Under the table of a laser cutter, scrap and hot slag fall into pull-out trays. Next to a steel bulkhead there is a gap that no tray covers, and this part must lead what falls there into the nearest tray. Take the bulkhead's face and the floor as datum. The tray's rim begins 131.5 mm from the face and is 106 mm high; the tray slides out parallel to the bulkhead. The bulkhead's plate reaches from 112 to 490 mm. Sideways, the gap is 292 mm wide, between the eave of an air duct and the foot of a funnel. That foot is 118 mm high and runs right up to the bulkhead; from it the funnel rises away from the gap, 332 mm over 350 mm, and scrap slides down it into the gap too. Small offcuts drop about half a metre onto it. 2400 are made a year.

Scrap has to slide off by itself, so the slope is 45 degrees: 135 mm out and 135 mm down. The lower edge ends 3.5 mm beyond the tray's rim, so nothing drops between them, and 9 mm above it, so the tray can be drawn out underneath.

Sheet steel of 2 mm stands hot slag and welds to the bulkhead. A laser-cut blank with one bend makes the whole part, with no holes. Above the bend a flange of 30 mm lies flat on the bulkhead and gives the weld a straight line.

The lower edge is 288 mm wide. Pushed against the funnel, the chute leaves about 4 mm at the eave, enough to fit it without trimming, and too little for most offcuts that fall straight down to pass.

Scrap that slides down the funnel has to be caught too. Beside the bulkhead the funnel's foot lies up to 131 mm below the bend, so what comes off it there would go under a chute with straight sides and onto the floor. On that side the chute therefore follows the funnel: it is wider by 137 mm at the flange and the bend, tapering to nothing 5 mm above the lower edge. Thin offcuts lie flat on the funnel and would slide through a gap of 3 mm, under the chute's edge. That is why the chute is pushed against the funnel before it is welded.

The chute lies over the funnel's foot. The designer of the funnel is asked to have it put in first and welded to the bulkhead from below, as a bead on top would hold the chute off. The corner between the two falls at 35 degrees, against 45 for the chute itself, so a rough offcut may lie there until the next one pushes it on.

All blanks are alike, and half of them are bent the other way, for the opposite hand. The model below shows one hand.

The part in build123d (millimetres):

```python
"""Chute."""

from functools import cache
from math import radians, sin, tan
from build123d import *

SHEET = 2
SKIRT = 110
BULKHEAD = 6
FRAME_Z = SKIRT + SHEET
EAVE_SIDE, FUNNEL_SIDE, WIDENING = -143, 145, 137  # the sides at the lower edge, and what the funnel's side gains up to the bend
UP = (0, 0, 1)
EAST = (1, 0, 0)
BACK = (0, 1, 0)
WAYS = {"X": Vector(EAST), "Y": Vector(BACK), "Z": Vector(UP)}
PLANES = {"X": Plane.YZ, "Y": Plane.XZ, "Z": Plane.XY}


def outline(points):
    """A face through corners (u, v) or (u, v, radius)."""
    spots, ends, edges = [Vector(*p[:2]) for p in points], [], []
    for k, (point, spot) in enumerate(zip(points, spots)):
        if len(point) == 2 or not point[2]:
            ends.append((spot, spot))
            continue
        a, b = (spots[k - 1] - spot).normalized(), (spots[(k + 1) % len(spots)] - spot).normalized()
        r, half = point[2], radians(a.get_angle(b)) / 2
        ends.append((spot + a * (r / tan(half)), spot + (a + b).normalized() * (r / sin(half) - r), spot + b * (r / tan(half))))
    for before, here in zip(ends[-1:] + ends, ends):
        if (here[0] - before[-1]).length > 1e-6:
            edges.append(Edge.make_line(before[-1], here[0]))
        if len(here) == 3:
            edges.append(Edge.make_three_point_arc(*here))
    return Face(Wire(edges))


def turn_at(points, k):
    """1 where a path turns left, -1 where it turns right."""
    a, b, c = (Vector(*p[:2]) for p in points[k - 1:k + 2])
    return 1 if (b - a).cross(c - b).Z > 0 else -1


def beside(points, offset):
    """A path moved to its left; the radii follow."""
    spots = [Vector(*p[:2]) for p in points]
    normals = [Vector(UP).cross(b - a).normalized() for a, b in zip(spots, spots[1:])]
    moved = []
    for k, (a, b) in enumerate(zip(normals[:1] + normals, normals + normals[-1:])):
        spot = spots[k] + (a + b) * (offset / (1 + a.dot(b)))
        moved.append((spot.X, spot.Y, points[k][2] - turn_at(points, k) * offset if len(points[k]) == 3 else 0))
    return moved


def band(points, a, b):
    return beside(points, a) + beside(points, b)[::-1]


def prism(axis, span, points, mode=Mode.ADD):
    """Extrudes an outline along an axis. Its corners are (y, z) for X, (x, z) for Y and (x, y) for Z."""
    face = points if isinstance(points, Face) else outline(points)
    extrude(Pos(WAYS[axis] * span[0]) * (PLANES[axis] * face), span[1] - span[0], dir=WAYS[axis], mode=mode)


def fold(axis, span, points, t=SHEET):
    """Bent sheet. The points follow one face, with the metal to their left, or right if t is negative; the inner radius is one thickness."""
    bends = [p if len(p) == 3 else (*p, abs(t) * (2 if turn_at(points, k) * t > 0 else 1)) for k, p in enumerate(points[1:-1], 1)]
    prism(axis, span, band([points[0], *bends, points[-1]], 0, t))


@cache
def make_chute():
    """Leads scrap from the bulkhead into the nearest tray. y starts at the middle of the bulkhead's plate, so its face is at y = 3; z starts at the floor.
    The other hand is its mirror image."""
    wide, taper = FUNNEL_SIDE + WIDENING, 130 * 2 ** 0.5  # the taper is measured down the slope, and ends 5 above the lower edge
    slope = Plane((0, BULKHEAD / 2 - SHEET, 250 - SHEET), x_dir=EAST, z_dir=(0, 1, 1))  # just under the sheet
    with BuildPart() as chute:
        fold("X", (EAVE_SIDE, wide), [(BULKHEAD / 2, 280), (BULKHEAD / 2, 250), (138, FRAME_Z + 3)])
        # This edge follows the funnel, and is cut square to the sheet.
        extrude(slope * outline([(wide, 0), (FUNNEL_SIDE, taper), (FUNNEL_SIDE, 200), (wide, 200)]), 4 * SHEET, dir=slope.z_dir, mode=Mode.SUBTRACT)
    return chute.part


result = make_chute()
```
